A 41 kg motor is hung from a crane by one eye on its flat rear face. One M8 screw with a 13 mm head holds the eye, about 7 mm below the body's top edge; a cover starts 13 mm below the screw's centre, and its gasket, which stands out all round, 11.5 mm below. A hook up to 18 mm thick must pass through the eye, clear of the body. The motor tips nose down as it hangs, so reckon with a pull of 425 N, of which 343 N is square to the face. The eye stays on the machine among coolant and swarf. The yearly need is 1500.

The pull square to the face decides this part, because it bends a flat plate the weak way. I cut the eye from 4 mm 42CrMo4 plate, tempered to a yield of 750 MPa.

The hole is 21 mm wide for the hook, and its centre lies 43 mm from the screw, clear of the body's edge. With the hook at the hole's far side, the lever to the edge of the screw head is 43 + 10.5 − 6.5 = 47 mm. The plate is 22.6 mm wide there, so the stress is 343 × 47 / 60 = about 270 MPa.

The outline is a pear: a 10 mm radius at the foot, which clears the cover, and 17.5 mm round the hole, joined by straight tangents. Laser cutting needs no tool at this volume. Tumbling takes off the sharp edges before painting.

CAD program (build123d, mm):

```python
"""Lifting eye."""

import math
from build123d import *

CLEARANCE = {2.5: 2.9, 3: 3.4, 4: 4.5, 5: 5.5, 6: 6.6, 8: 9, 10: 11}  # ISO 273 medium
EYE_T = 4
EYE_R = 17.5
EYE_HOLE = 21
EYE_FOOT_R = 10
EYE_L = 43
EYE_M = 8


def polar(r, angle):
    return r * math.cos(math.radians(angle)), r * math.sin(math.radians(angle))


UP = (Align.CENTER, Align.CENTER, Align.MIN)


def bore(points, d, z0, z1):
    with Locations(*((x, y, z0) for x, y in points)):
        Cylinder(d / 2, z1 - z0, align=UP, mode=Mode.SUBTRACT)


def pear(small, large, length):
    """Two circles and their common tangents, the larger one up."""
    flank = math.degrees(math.asin((large - small) / length))
    (a, b), (c, d) = polar(small, -flank), polar(large, -flank)
    with BuildSketch() as sketch:
        with BuildLine():
            ThreePointArc((-a, b), (0, -small), (a, b))
            Line((a, b), (c, length + d))
            ThreePointArc((c, length + d), (0, length + large), (-c, length + d))
            Line((-c, length + d), (-a, b))
        make_face()
    return sketch.sketch


with BuildPart() as part:
    extrude(pear(EYE_FOOT_R, EYE_R, EYE_L), EYE_T)
    bore([(0, 0)], CLEARANCE[EYE_M], 0, EYE_T)
    bore([(0, EYE_L)], EYE_HOLE, 0, EYE_T)

result = part.part
```
